- Datum: the point where a landing leg's axis meets the underside of a drone's deck.
- Above: a level deck plate, 2 mm thick, with four 4.5 mm holes at ±19.5 mm fore and aft and ±18 mm across, for M4 x 8 screws from above.
- Below: a 25 mm tube that leans 18° from vertical, foot outboard. Its top end stops 8 mm from the datum along the leg.
- The job is to join the two rigidly and to release a bent leg with one hex key.
- Hard landing: 133 N up and 33 N outward at the foot, 565 mm down the leg.
- Mud and wash-down.
- 400 a year; the same part must serve all four corners.

The landing forces make 133 x 0.175 + 33 x 0.537 = 41 N m at the deck. That presses the outboard edge of the flange up and pulls on the two inboard screws. They sit 42 mm from that edge, so each carries about 0.5 kN, comfortable for M4 in 6061.

The lean is cut into the top face, so the bore stays in line with the barrel. The slant makes the 48 mm flange thick inboard, where the screws pull, and thin outboard. There the threads run out after nearly 7 mm, still enough for the 6 mm of screw.

The tube goes 44 mm into a 30 mm barrel with a 2.4 mm wall. A sawn slit and one M4 screw near the mouth close it, and that one screw frees a bent leg from the deck. Apart from the side on which the pinch screw enters, the part is symmetrical fore and aft, so turned round it fits every corner. It is milled from a block, the slanted face on an angle plate. The slit takes a 63 mm saw: a 40 mm saw would have to sink 14.5 mm into the keel, which leaves 5.5 mm from the saw's axis to the part, and round the usual 10 mm bore that is no room for a collar. The 63 mm saw's axis passes 17 mm clear of the keel, and its cut still stops 2 mm short of the flange.

The model, in CadQuery:

```python
"""Leg socket. z along the leg, origin where its axis meets the lower plate; the keel looks inboard."""

import math
import cadquery as cq


def fourfold(x, y):
    return [(x, y), (-x, y), (-x, -y), (x, -y)]


CLEAR = {3: 3.4, 4: 4.5, 6: 6.6}  # clearance holes by thread
LEAD_IN = 0.5  # chamfer at the mouth of a socket
BLEND = 4.5  # inside corners that the cutter leaves
SOCKET_PLAY = 0.15
KEEL_W, KEEL_DROP, PINCH_DROP, PINCH_L = 16, 8, 4, 10  # the keel along the barrel; its pinch screw sits PINCH_DROP out from the barrel and half of PINCH_L from the mouth
SLIT_W = 1.5
SAW_D = 63  # a 40 mm saw's collar would run into the keel
SLIT_IN = 4
SLIT_RUN = 10  # the saw stops 2 mm short of the flange
GEAR_D = 25
SPLAY = 18
LEG_BARREL_D, LEG_MOUTH, LEG_SEAT, LEG_FLANGE, LEG_FLANGE_T, LEG_FLANGE_SHIFT = 30, 52, 8, (48, 48), 12, 1  # the flange under the plate
LEG_SCREWS, LEG_THREAD = fourfold(19.5, 18), 8


def socket_bore(d, mouth, depth):
    """The seat of a tube, with its lead-in."""
    r = (d + SOCKET_PLAY) / 2
    return (
        cq.Workplane("XZ", origin=mouth)
        .polyline([(0, 0), (r + LEAD_IN, 0), (r, LEAD_IN), (r, depth), (0, depth)])
        .close()
        .revolve(360, (0, 0), (0, 1))
    )


def barrel(d, mouth, length):
    """A barrel with its keel toward +y."""
    keel_h = d / 2 + KEEL_DROP
    corner_y = math.sqrt((d / 2) ** 2 - (KEEL_W / 2) ** 2)  # where the keel leaves the barrel
    keel = cq.Workplane("XY", origin=mouth).center(0, keel_h / 2).rect(KEEL_W, keel_h).extrude(length)
    return (
        cq.Workplane("XY", origin=mouth)
        .circle(d / 2)
        .extrude(length)
        .union(keel)
        .edges("|Z")
        .edges(cq.selectors.BoxSelector((-KEEL_W, corner_y - 1, -100), (KEEL_W, corner_y + 1, 100)))
        .fillet(BLEND)
    )


def pinch_hole(at):
    """Across a keel: clear in the near jaw, tapped M4 in the far one."""
    near = cq.Workplane("YZ", origin=at).circle(CLEAR[4] / 2).extrude(KEEL_W / 2)
    far = cq.Workplane("YZ", origin=at).circle(4 / 2).extrude(-KEEL_W / 2)
    return near.union(far)


def saw_centre(tube_d):
    """How far from a tube's axis the slitting saw's own axis runs."""
    return tube_d / 2 - SLIT_IN + SAW_D / 2


def slit(mouth, tube_d, run=SLIT_RUN):
    """The saw cut through a keel, from the mouth of the socket."""
    return (
        cq.Workplane("YZ", origin=mouth)
        .center(saw_centre(tube_d), 0)
        .slot2D(2 * run + SAW_D, SAW_D, 90)
        .extrude(SLIT_W / 2, both=True)
    )


# the lower plate's underside, seen from a leg socket
LEG_FACE = cq.Plane(
    origin=(0, 0, 0),
    xDir=(1, 0, 0),
    normal=(0, -math.sin(math.radians(SPLAY)), math.cos(math.radians(SPLAY))),
)
LEG_PINCH = (0, LEG_BARREL_D / 2 + PINCH_DROP, PINCH_L / 2 - LEG_MOUTH)

mouth = (0, 0, -LEG_MOUTH)

leg_flange = (
    cq.Workplane("XY", origin=(0, LEG_FLANGE_SHIFT, -LEG_FLANGE_T))
    .rect(*LEG_FLANGE)
    .extrude(2 * LEG_FLANGE_T)
    .edges("|Z")
    .fillet(4)
)
above_face = cq.Workplane(LEG_FACE).rect(100, 100).extrude(40)
screw_holes = cq.Workplane(LEG_FACE).pushPoints(LEG_SCREWS).circle(4 / 2).extrude(-LEG_THREAD)

result = (
    leg_flange
    .union(barrel(LEG_BARREL_D, mouth, LEG_MOUTH - LEG_FLANGE_T))
    .cut(above_face)
    .cut(socket_bore(GEAR_D, mouth, LEG_MOUTH - LEG_SEAT))
    .cut(screw_holes)
    .cut(pinch_hole(LEG_PINCH))
    .cut(slit(mouth, GEAR_D))
)
```
